An arm that holds glass has to lock at every 45° as it turns. This part does the locking and joins the arm to its shaft; we need 150 a year.

Take the turning axis as datum. The shaft's 30 mm nose comes through from behind, with a 48 mm collar against the rear face. On the front face stand two steel ribs, 6 mm thick and 104 mm high, with inner faces 20 mm to each side; they carry the arm. A 12 mm lock pin points at the axis from the right. Its tip is at radius 74 when engaged and 86 when drawn.

A pane gripped 50 mm off centre twists the part with 98 N m, and the pane's overhang bends it with 312 N m. It works in rain and dust.

The drawn pin stops at radius 86, so the disc can be 170 mm across and still turn 1 mm clear of it. The large radius keeps the pin's load down: 98 N m at about 80 mm is 1.2 kN.

Eight notches, 12.5 mm wide and 13 mm deep, take the 12 mm pin with 0.5 mm of play. The pin enters 11 mm and stops 2 mm short of the floor, so dirt does not hold it out. The round pin touches the notch's flat side along a line 11 mm long, so the pressure there peaks at 0.418 × √(1,230 × 210,000 / (11 × 6)) = 830 MPa (Hertz) and averages 650 MPa. S355 starts to yield under such a line at a peak of about 600 MPa, so the pin will leave a fine mark, about 0.2 mm wide. It would sink in only at an average of about 3 × 355 = 1,070 MPa, so the notch holds.

S355 is laser-cut, which makes all the notches in one pass, and welds to both shaft and ribs. The nose has a 30.3 mm hole. Four 28 mm holes take out about 0.15 kg; they lie outside the ribs and between the notches.

The part in CadQuery (millimetres):

```python
"""Index disc."""

import cadquery as cq

SPINDLE_NOSE_D = 30
DISC_D, DISC_T, NOTCHES, NOTCH_W, NOTCH_DEEP = 170, 8, 8, 12.5, 13

notches = (
    cq.Workplane("XY")
    .polarArray(DISC_D / 2, 0, 360, NOTCHES)
    .rect(2 * NOTCH_DEEP, NOTCH_W)
    .extrude(DISC_T)
    .edges("|Z")
    .fillet(1)
)

disc = (
    cq.Workplane("XY")
    .circle(DISC_D / 2)
    .circle((SPINDLE_NOSE_D + 0.3) / 2)
    .rarray(102, 42, 2, 2)
    .circle(14)
    .extrude(DISC_T)
    .cut(notches)
)

result = disc
```
